This is the body of a fan-cooled servo motor, 3,000 a year. Distances run rearward from its front end; angles run counter-clockwise from the right, seen from the front. A flange with a 128 mm pilot, 8 mm long, takes eight M6 screws on a 142 mm circle, at 30 and 60° in each quarter. A steel stator core, 130.2 mm across, sits from 34 to 150 mm; it reacts 79.7 Nm and reaches 100 °C. A bearing shield's 133.1 mm rim lies from 176 to 182 mm, with a 129.9 mm sealed step for 6.5 mm ahead of it. Its 3 mm radial pin stands at 60° and 179 mm, out to radius 69.5. A sealed, earthed cover takes four M5 screws on a 145 mm circle at 30, 150, 210 and 330°, at 182.5 mm. Cooling air passes outside, in a duct reaching 75.5 mm sideways, 70 up and 73 down. Four 16 mm screw heads on a 165 mm circle, on the diagonals, need access.

The section is the same all along, so it is extruded in 6063-T6, sawn, and faced to 182.5 mm. It is 139 mm across flats. A stepped channel in each corner carries the air and clears the screw heads.

All bores are cut from the rear in one chucking: 133, 130 and 128 mm. The last step is the shoulder on which the core stops, with a relief just behind it.

The core is 0.2 mm oversize and the housing is shrunk on. At 100 °C, 0.2 − 130 × 11.5e-6 × 80 = 0.08 mm of the nominal fit remains, which holds over 1,000 Nm. At 20 °C the wall is stretched by about 0.2 / 130, or 108 MPa.

The wall is 4.5 mm at the flats over the core and 3 mm at the rear seat. A notch 3.2 mm wide and 5.5 mm deep takes the shield's pin. M6 threads are 16 mm deep and M5 threads 13 mm.

The part in FreeCAD (millimetres):

```python
"""Housing."""

from math import cos, radians, sin, tan
import FreeCAD as App
import Part
from FreeCAD import Vector

PITCH = {3: 0.5, 4: 0.7, 5: 0.8, 6: 1, 10: 1.5}
FLANGE_T = 18
FLANGE_SCREW_PCD, FLANGE_SCREW_ANGLES = 142, [a + q for q in range(0, 360, 90) for a in (30, 60)]
HOUSING_L, HOUSING_HALF = 182.5, 69.5
TOP_FLAT_HALF, SIDE_FLAT_HALF = 42, 27.5
CHANNEL = [(65.5, 44, 1.5), (53, 44.5, 1.5), (53, 50, 1), (49, 50.5, 1.5)]  # stepped corner: x, y, radius
SHOULDER = [(45.5, 66.5, 1.2), (TOP_FLAT_HALF, 67, 0.8)]
FRONT_BORE = 128
STATOR_BORE = 130
SHIELD_BORE = 133
RELIEF_DEPTH, RELIEF_L = 0.5, 4
FLANGE_THREAD_L, COVER_THREAD_L = 16, 13
COVER_SCREW_PCD, COVER_SCREW_ANGLES = 145, [30, 150, 210, 330]
NOTCH_ANGLE, NOTCH_W, NOTCH_R, NOTCH_DEPTH = 60, 3.2, 71, 5.5  # takes the pin that clocks the rear shield
STACK_Z = -52
SHIELD_SINK = 0.5  # below the housing's end, so that the cover's gasket bears on the housing alone
SHIELD_SEAT_L = 6
Z_AXIS = Vector(0, 0, 1)


def polar(r, angle):
    return r * cos(radians(angle)), r * sin(radians(angle))


def quartered(corners):
    """A whole outline from the corners of its first quarter."""
    half = corners + [(-x, y, r) for x, y, r in corners[::-1]]
    return half + [(-x, -y, r) for x, y, r in half]


def outline(corners):
    """A face through rounded corners (x, y, radius)."""
    points = [Vector(x, y, 0) for x, y, _ in corners]
    arcs = []
    for i, (x, y, radius) in enumerate(corners):
        corner = points[i]
        back = (points[i - 1] - corner).normalize()
        ahead = (points[(i + 1) % len(points)] - corner).normalize()
        half_angle = back.getAngle(ahead) / 2
        setback = radius / tan(half_angle)
        middle = corner + (back + ahead).normalize() * (radius / sin(half_angle) - radius)
        arcs.append((corner + back * setback, middle, corner + ahead * setback))
    edges = []
    for arc, following in zip(arcs, arcs[1:] + arcs[:1]):
        edges.append(Part.Arc(*arc).toShape())
        edges.append(Part.LineSegment(arc[2], following[0]).toShape())
    return Part.Face(Part.Wire(edges))


def revolved(corners):
    """A solid from a half section of (radius, z) corners, revolved about Z."""
    points = [Vector(r, 0, z) for r, z in corners]
    return Part.Face(Part.makePolygon(points + points[:1])).revolve(Vector(0, 0, 0), Z_AXIS, 360)


def drilled(thread_l, size):
    """Depth of the core hole under a blind thread."""
    return thread_l + 3 * PITCH[size]


def blind_hole(size, thread_l):
    """The room of a tapped hole that runs from z = 0 toward -Z: thread, core hole and drill point."""
    core, depth = (size - PITCH[size]) / 2, drilled(thread_l, size)
    return revolved([(0, 0), (size / 2, 0), (size / 2, -thread_l), (core, -thread_l), (core, -depth), (0, -depth - core * tan(radians(20)))])


FLANGE_SCREWS = [polar(FLANGE_SCREW_PCD / 2, a) for a in FLANGE_SCREW_ANGLES]
COVER_SCREWS = [polar(COVER_SCREW_PCD / 2, a) for a in COVER_SCREW_ANGLES]
HOUSING_OUTLINE = quartered([(HOUSING_HALF, SIDE_FLAT_HALF, 4), *CHANNEL, *SHOULDER, (TOP_FLAT_HALF, HOUSING_HALF, 0.8)])
STATOR_SHOULDER = STACK_Z + FLANGE_T
SHIELD_SHOULDER = SHIELD_SINK + SHIELD_SEAT_L - HOUSING_L
HOUSING_BORE_PROFILE = [  # from the rear end forward; z = 0 is the front end
    (SHIELD_BORE / 2 + 0.4, -HOUSING_L), (SHIELD_BORE / 2, 1 - HOUSING_L), (SHIELD_BORE / 2, SHIELD_SHOULDER),
    (STATOR_BORE / 2 + 0.5, SHIELD_SHOULDER), (STATOR_BORE / 2, SHIELD_SHOULDER + 1.3), (STATOR_BORE / 2, STATOR_SHOULDER - RELIEF_L),
    (STATOR_BORE / 2 + RELIEF_DEPTH, STATOR_SHOULDER - RELIEF_L / 2), (STATOR_BORE / 2 + RELIEF_DEPTH, STATOR_SHOULDER), (FRONT_BORE / 2, STATOR_SHOULDER),
    (FRONT_BORE / 2, -1.5), (FRONT_BORE / 2 + 0.6, 0)]

housing = outline(HOUSING_OUTLINE).extrude(Vector(0, 0, -HOUSING_L))
housing = housing.cut(revolved([(0, -HOUSING_L), *HOUSING_BORE_PROFILE, (0, 0)]))

flange_hole = blind_hole(6, FLANGE_THREAD_L)
for x, y in FLANGE_SCREWS:
    housing = housing.cut(flange_hole.translated(Vector(x, y, 0)))

cover_hole = blind_hole(5, COVER_THREAD_L).rotated(Vector(0, 0, 0), Vector(1, 0, 0), 180)
for x, y in COVER_SCREWS:
    housing = housing.cut(cover_hole.translated(Vector(x, y, -HOUSING_L)))

# round-ended notch, open to the bore
inner, outer, side = NOTCH_R - 10, NOTCH_R - NOTCH_W / 2, NOTCH_W / 2
a = Vector(inner, -side, -HOUSING_L)
b = Vector(outer, -side, -HOUSING_L)
c = Vector(outer, side, -HOUSING_L)
d = Vector(inner, side, -HOUSING_L)
notch_wire = Part.Wire([
    Part.LineSegment(a, b).toShape(),
    Part.Arc(b, Vector(NOTCH_R, 0, -HOUSING_L), c).toShape(),
    Part.LineSegment(c, d).toShape(),
    Part.LineSegment(d, a).toShape()])
notch = Part.Face(notch_wire).extrude(Vector(0, 0, NOTCH_DEPTH))
housing = housing.cut(notch.rotated(Vector(0, 0, 0), Z_AXIS, NOTCH_ANGLE))

result = housing.removeSplitter()
Part.show(result)
```
